Closes the gear housing of a powered leg joint and carries two bearings. Heights are from the housing's rim, outward positive; angles are about the joint axis.

- Housing: bore 100, O-ring at the rim; six M4 on radius 54.5 at 10, 65, 115, 170, 225 and 315°; two 4 mm dowels on radius 55 at 197 and 343°.
- Thigh plate lies at +4, with M3 screws at (14, ±25), or (-14, ±25) on the other leg.
- Ball bearing 55 × 10 from -15 to -5, plus 0.3 shim and 0.05 play. A 41 mm nut turns on the bearing's outward side, from -5 to -2.5.
- Needle cup 13 × 8, axis at -20 toward 270°, 28.3 to 36.3 out. It carries the nose of the bevel pinion, whose toothed part, up to 34.6 across, turns 36.8 to 49 out.
- Bevel wheel turns below -30.6, except for its hub, 47 across, which reaches up to the ball bearing; pinion carrier starts 54 out at 270°.
- Sensor board 62 × 18 at 0, M2 at ±27.5, wires toward 270°.
- Loads: 120 Nm from housing to plate; 2.8 kN on the ball bearing, 1.8 kN on the needle cup.
- 200 a year, for both legs.

Two bearing seats at right angles have to hold their place to each other, so they are cut in one piece, milled from 7075-T6.

A 4 mm disc seats metal to metal on the rim, centred by a ring 99.94 mm across. The boss leaves 5 mm of wall round the ball bearing, and its bore is 10.35 deep for bearing, shim and play. A 50 mm opening clears the nut. From the boss a lug, 19 mm wide, reaches down round the needle cup and ends 1.1 mm above the wheel. Its bore is 0.03 under the cup's size, for a firm press in light alloy.

The plate's torque passes through the dowels: 120 / (2 × 0.055) = 1.09 kN each, or 68 MPa on the 4 mm disc. The holes are 4.05, so the lid slips over them.

One edge is cut flat at 53.9 to clear the pinion carrier. At 270° the centring ring is notched up to -2.2, which leaves 0.5 mm over the pinion. The sensor has a pocket with grooves to both sides, and every hole is mirrored, so one lid suits either leg.

CAD program (build123d, mm):

```python
"""Joint lid. Seats metal to metal on the housing; two dowels pass the joint's torque through it to the thigh plate.

Z is measured from the needle cup's axis, outward: the housing's rim is at 20.
"""

from math import acos, atan2, cos, degrees, radians, sin, tan
from build123d import *

DISC_R = 61
CAVITY_R = 50
NOSE = 54
LID_SHIM = 0.3
END_PLAY = 0.05
LID_Z = (20, 24)
RIM_SCREW_R, RIM_SCREW_ANGLES = 54.5, (10, 65, 115, 170, 225, 315)
LID_DOWEL_ANGLES = (197, 343)
JOINT_BEARING = (35, 55, 10)
NOSE_BEARING = (9, 13, 8)
NOSE_BEARING_AT = 28.3
NOSE_SEAT = NOSE_BEARING[1] - 0.03  # R6, as a drawn cup needs in light alloy; the cup lies between the pinion's toe and the 6907's outer ring
BEARING_Z = (-32, 5)
SHIM_Z, NUT_Z = (z + JOINT_BEARING[2] for z in BEARING_Z)
SENSOR_Z = NUT_Z + 5
SENSOR_PITCH = 55
FACE_SCREWS = [(14, 25), (14, -25)]
PITCH = {2: 0.4, 3: 0.5, 4: 0.7, 5: 0.8, 6: 1, 8: 1.25, 10: 1.5, 12: 1.75}
CLEAR = {2: 2.4, 3: 3.4, 4: 4.5, 5: 5.5, 6: 6.6, 8: 9}
SLIP = {4: 4.05, 6: 6.05}  # a pair of dowels is tight in one piece, and slips into holes of this size in the other
Y = Vector(0, 1, 0)
Z = Vector(0, 0, 1)
CUT = Mode.SUBTRACT


def polar(r, angle, across=0):
    a = radians(angle)
    return r * cos(a) - across * sin(a), r * sin(a) + across * cos(a)


def path(points, closed=False):
    """Straights through corners (x, y) or (x, y, radius)."""
    at, edges, ends = [Vector(*p[:2]) for p in points], [], []
    for i, p in enumerate(points):
        if len(p) < 3 or not p[2]:
            ends.append((at[i], None, at[i]))
            continue
        a, b = (at[i - 1] - at[i]).normalized(), (at[(i + 1) % len(at)] - at[i]).normalized()
        half = acos(a.dot(b)) / 2
        ends.append((at[i] + a * (p[2] / tan(half)), at[i] + (a + b).normalized() * (p[2] / sin(half) - p[2]), at[i] + b * (p[2] / tan(half))))
    for i, (start, middle, end) in enumerate(ends):
        if middle is not None:
            edges.append(Edge.make_three_point_arc(start, middle, end))
        following = ends[(i + 1) % len(ends)][0]
        if (closed or i < len(ends) - 1) and (following - end).length > 1e-6:
            edges.append(Edge.make_line(end, following))
    return Wire(edges)


def outline(*points):
    face = Face(path(points, closed=True))
    return Sketch([face if face.normal_at().Z > 0 else -face])


def box(x0, x1, y0, y1, r=0):
    return outline((x0, y0, r), (x1, y0, r), (x1, y1, r), (x0, y1, r))


def disc(r, at=(0, 0)):
    return Sketch([Face(Wire.make_circle(r, Plane((*at, 0))))])


def slot(a, b, width):
    run = Vector(*b) - Vector(*a)
    return Pos(*a) * Rot(0, 0, degrees(atan2(run.Y, run.X))) * box(-width / 2, run.length + width / 2, -width / 2, width / 2, width / 2)


def layer(sketch, low, high, mode=Mode.ADD, on=Plane.XY):
    """Extrudes a sketch between two heights above a plane."""
    return extrude(on.offset(low) * sketch, high - low, dir=on.z_dir, mode=mode)


def spun(profile, on=Plane.XY):
    return on * Solid.revolve(Plane.XZ * outline(*profile).face(), 360, Axis.Z)


def bore(points, way, profile):
    """Cuts a round hollow of (radius, depth) into the piece at each point."""
    add([spun([(0, profile[0][1]), *profile, (0, profile[-1][1])], Plane(p, z_dir=way)).rotate(Axis(p, way), 45) for p in points], mode=CUT)


def drill(points, way, d, depth, lead=0):
    bore(points, way, [(d / 2 + lead, 0), (d / 2, lead), (d / 2, depth)] if lead else [(d / 2, 0), (d / 2, depth)])


def tap(points, way, d, depth):
    """Blind thread, with its core hole two pitches deeper."""
    core = round(d - PITCH[d], 1) / 2
    bore(points, way, [(d / 2, 0), (d / 2, depth), (core, depth), (core, depth + 2 * PITCH[d])])


def level(points, z):
    return [(x, y, z) for x, y in points]


RIM_SCREWS = [polar(RIM_SCREW_R, a) for a in RIM_SCREW_ANGLES]
LID_DOWELS = [polar(RIM_SCREW_R + 0.5, a) for a in LID_DOWEL_ANGLES]


def lid_boss():
    """Round the outer bearing, with the lug that carries the pinion's nose."""
    with BuildSketch() as sketch:
        add(disc(32.5) + box(-9.5, 9.5, -NOSE_BEARING_AT - NOSE_BEARING[2], 0))
        fillet([v for v in sketch.vertices() if abs(abs(v.X) - 9.5) < 0.01 and v.Y > -32.5], 5.2)
    return sketch.sketch


(low, top), mouth = LID_Z, BEARING_Z[1]
with BuildPart() as lid:
    layer(disc(DISC_R) & box(-70, 70, 0.1 - NOSE, 70), low, top)
    layer(disc(CAVITY_R - 0.03) - disc(CAVITY_R - 2), low - 4, low)
    layer(box(-9, 9, -60, -40), low - 4, low - 2.2, CUT)
    layer(lid_boss(), mouth, low)
    layer(box(-9.5, 9.5, -NOSE_BEARING_AT - NOSE_BEARING[2], -NOSE_BEARING_AT), -9.5, mouth)
    drill([(0, 0, mouth)], Z, JOINT_BEARING[1], JOINT_BEARING[2] + LID_SHIM + END_PLAY, lead=0.4)
    drill([(0, -NOSE_BEARING_AT - NOSE_BEARING[2], 0)], Y, NOSE_SEAT, 12)
    drill([(0, 0, top)], -Z, 50, 20)
    layer(box(-31.5, 31.5, -9.5, 9.5, 9.5), SENSOR_Z, top, CUT)
    layer(Sketch() + [slot((0, -28), end, 7) for end in ((0, 0), (-30, -62), (30, -62))], top - 2.8, top, CUT)  # ways for the sensor's wires, left and right
    drill(level(RIM_SCREWS, top), -Z, CLEAR[4], 4)
    drill(level(LID_DOWELS, top), -Z, SLIP[4], 4)
    tap(level(FACE_SCREWS + [(-x, y) for x, y in FACE_SCREWS], top), -Z, 3, 6.8)
    tap([(s * SENSOR_PITCH / 2, 0, SENSOR_Z) for s in (-1, 1)], -Z, 2, 3)

result = lid.part
```
